Core of a small robot's hinge: it ties two body halves together, and a drum turns on it. Datum: hinge axis and middle plane.
- Drum: two acetal rings, bore 60 mm, 2.5 wide, outer faces 10.25 from the middle.
- Body halves: seat 11.5 from the middle on each side; M2.5 screws at radius 27 (49, 131, 229, 311°), 2 mm dowels at 0 and 180°.
- Countershaft, 24.5 above the axis: 7 x 3 bearing near the middle; pinion 17.6 across, 1.8 to 5.4 left, meshing outside the frame; 1/4-32 potentiometer bush from the right.
- Gear plate on the left face, with the countershaft's other bearing: M2 screws 11.7 to each side, 20.6 up; 2 mm dowels at 25 up.
- Passing through: 17 mm motor, 7 up; battery 30 x 14 with foam, 9 down.
- Cable bush, 6 mm, 5.1 right, 24° below horizontal at the back.
- Loads: 2.2 N m peak about the axis, 1.35 N m across it.
- 50 a year.

The frame has to be hollow for motor and battery, yet hold a bearing and a running surface true. I turn it from 6061-T6 and mill the opening from both ends. Hard anodising gives the acetal rings a hard journal.

The journal is 59.8 mm across, which leaves 0.2 mm of play. The crosswise 1.35 N m acts on rings 18 mm apart: 75 N each, which is under 1 MPa on the rings. A 56.4 mm bore leaves a 1.7 mm wall, thickened by round lobes at the dowels and lower screws.

Above 17.5 mm I leave the metal standing as a bridge. It clears the motor by at least 2 mm and takes the countershaft's bearing, the potentiometer's thread and the gear plate's screws. A slot 19 mm wide, open at the top, lets the pinion reach its ring gear. Slot, bearing seat and the gear plate's dowel holes are cut in one set-up, centred on the turned journal. So the countershaft's two bearings line up, and its pinion keeps its distance from the ring gear. The opening's 3.5 mm corners suit a cutter stiff enough for 11.5 mm of depth from each end.

The part in FreeCAD (millimetres):

```python
"""Frame. Passes through the drum, ties the halves together and is the drum's journal.

z runs along the hinge axis to the right, from the middle plane; y points up and x to the back.
"""

import math
import FreeCAD as App
import Part
from FreeCAD import Vector

HALF = 40  # how far up the slot's cut reaches, well past the journal
WALL = 2
LEAD_IN = 0.3  # chamfer on a bore or pocket that takes a piece
JOURNAL_D, JOURNAL_PLAY, FRAME_BORE, FRAME_HALF = 60, 0.2, 56.4, 11.5
FRAME_BRIDGE = 17.5  # underside of the block that carries the countershaft
FRAME_SCREW_R, FRAME_SCREW_ANGLES, FRAME_LOBE, FRAME_FILLET = 27, (49, 131, 229, 311), 2.8, 3.5
FRAME_THREAD, FRAME_DRILL = 5, 6.5
SIDES = (-1, 1)
FRAME_DOWELS = [(side * FRAME_SCREW_R, 0) for side in SIDES]
GEAR_SLOT, GEAR_SLOT_FLOOR = 19, -1.2
FLEX_ANGLE = -24
FLEX_BUSH = 6
RING_M = 1
RING_TEETH = 64
PINION_TEETH = 15
COUNTER_Z = RING_M * (RING_TEETH - PINION_TEETH) / 2
BEARING_D = 7
BEARING_W = 3
BEARING_SHOULDER = 6.4
GEAR_PLATE_SCREW, GEAR_PLATE_DOWEL, DOWEL_D, DOWEL_L = (11.7, 20.6), (11.7, 25), 2, 6
POT_BUSH = 6.35
POT_THREAD = 8
DRUM_HALF = 10.25
DRUM_RIB = (-1.5, 2.5)
BEARING_RING_W = 2.5
FLEX_X = (DRUM_RIB[1] + DRUM_HALF - BEARING_RING_W) / 2
Z = Vector(0, 0, 1)


def polar(radius, degrees, z=0):
    return Vector(radius * math.cos(math.radians(degrees)), radius * math.sin(math.radians(degrees)), z)


def rod(at, way, d, length):
    """A boss or a hole from a point along a direction."""
    return Part.makeCylinder(d / 2, length, at, way)


def drilled(at, way, d, depth):
    """A blind hole that ends in the drill's point."""
    return [rod(at, way, d, depth), Part.makeCone(d / 2, 0, 0.3 * d, at + way * depth, way)]


def tapped(at, way, d, core, thread, depth):
    return [rod(at, way, d, thread)] + drilled(at, way, core, depth)


def lead_in(at, way, d):
    """The chamfer at a bore's mouth, as a 90 degree countersink leaves it."""
    return Part.makeCone(d / 2 + LEAD_IN, 0.2, d / 2 + LEAD_IN - 0.2, at, way)


def arc(start, middle, end):
    return Part.Arc(start, middle, end).toShape()


def rounding(centre, start, end):
    """The fillet arc about a centre, from one tangent point to the other."""
    middle = (start - centre) + (end - centre)
    return arc(start, centre + middle * (FRAME_FILLET / middle.Length), end)


def frame_opening():
    """The bore below the bridge, less the lobes for the lower screws and the dowels."""
    bore = FRAME_BORE / 2
    inner = bore - FRAME_FILLET  # radius on which the fillets' centres lie
    reach = FRAME_LOBE + FRAME_FILLET
    corner = math.degrees(math.asin((FRAME_BRIDGE - FRAME_FILLET) / inner))
    spread = math.degrees(math.acos((inner**2 + FRAME_SCREW_R**2 - reach**2) / (2 * inner * FRAME_SCREW_R)))

    left, right = polar(inner, 180 - corner), polar(inner, corner)
    top_left = left + Vector(0, FRAME_FILLET, 0)
    top_right = right + Vector(0, FRAME_FILLET, 0)

    last = 180 - corner
    edges = [rounding(left, top_left, polar(bore, last))]
    for angle in (180, *FRAME_SCREW_ANGLES[2:], 360):
        before, after = angle - spread, angle + spread
        lobe = polar(FRAME_SCREW_R, angle)
        c1, c2 = polar(inner, before), polar(inner, after)
        t1 = lobe + (c1 - lobe) * (FRAME_LOBE / reach)
        t2 = lobe + (c2 - lobe) * (FRAME_LOBE / reach)
        edges += [
            arc(polar(bore, last), polar(bore, (last + before) / 2), polar(bore, before)),
            rounding(c1, polar(bore, before), t1),
            arc(t1, polar(FRAME_SCREW_R - FRAME_LOBE, angle), t2),
            rounding(c2, t2, polar(bore, after)),
        ]
        last = after
    end = 360 + corner
    edges += [
        arc(polar(bore, last), polar(bore, (last + end) / 2), polar(bore, end)),
        rounding(right, polar(bore, end), top_right),
        Part.LineSegment(top_right, top_left).toShape(),
    ]
    return Part.Face(Part.Wire(edges))


frame = Part.makeCylinder((JOURNAL_D - JOURNAL_PLAY) / 2, 2 * FRAME_HALF, Vector(0, 0, -FRAME_HALF))
frame = frame.makeChamfer(0.4, [e for e in frame.Edges if isinstance(e.Curve, Part.Circle)])

opening = frame_opening()
opening.translate(Vector(0, 0, -FRAME_HALF))
counter = Vector(0, COUNTER_Z, GEAR_SLOT_FLOOR)
pot = Vector(0, COUNTER_Z, FRAME_HALF)
cuts = [
    opening.extrude(Vector(0, 0, 2 * FRAME_HALF)),
    Part.makeBox(GEAR_SLOT, HALF, GEAR_SLOT_FLOOR + FRAME_HALF, Vector(-GEAR_SLOT / 2, 0, -FRAME_HALF)),
    rod(counter, Z, BEARING_D, BEARING_W),
    lead_in(counter, Z, BEARING_D),
    rod(counter, Z, BEARING_SHOULDER, FRAME_HALF - POT_THREAD - GEAR_SLOT_FLOOR),
    rod(pot, -Z, POT_BUSH, POT_THREAD),
    lead_in(pot, -Z, POT_BUSH),
]
for side in SIDES:
    inward = Vector(0, 0, -side)
    for angle in FRAME_SCREW_ANGLES:
        cuts += tapped(polar(FRAME_SCREW_R, angle, side * FRAME_HALF), inward, 2.5, 2.05, FRAME_THREAD, FRAME_DRILL)
    screw = Vector(side * GEAR_PLATE_SCREW[0], GEAR_PLATE_SCREW[1], -FRAME_HALF)
    cuts += tapped(screw, Z, 2, 1.6, FRAME_THREAD, FRAME_DRILL)
    dowel = Vector(side * GEAR_PLATE_DOWEL[0], GEAR_PLATE_DOWEL[1], -FRAME_HALF)
    cuts += tapped(dowel, Z, DOWEL_D, 1.6, DOWEL_L / 2, FRAME_THREAD)
    cuts.append(lead_in(dowel, Z, DOWEL_D))
    for x, y in FRAME_DOWELS:
        at = Vector(x, y, side * FRAME_HALF)
        cuts += tapped(at, inward, DOWEL_D, 1.6, DOWEL_L - WALL, FRAME_THREAD)
        cuts.append(lead_in(at, inward, DOWEL_D))
way = polar(1, FLEX_ANGLE)
cuts.append(rod(way * (FRAME_BORE / 2 - 1) + Z * FLEX_X, way, FLEX_BUSH, 4))

for tool in cuts:
    frame = frame.cut(tool)

result = frame.removeSplitter()
Part.show(result)
```
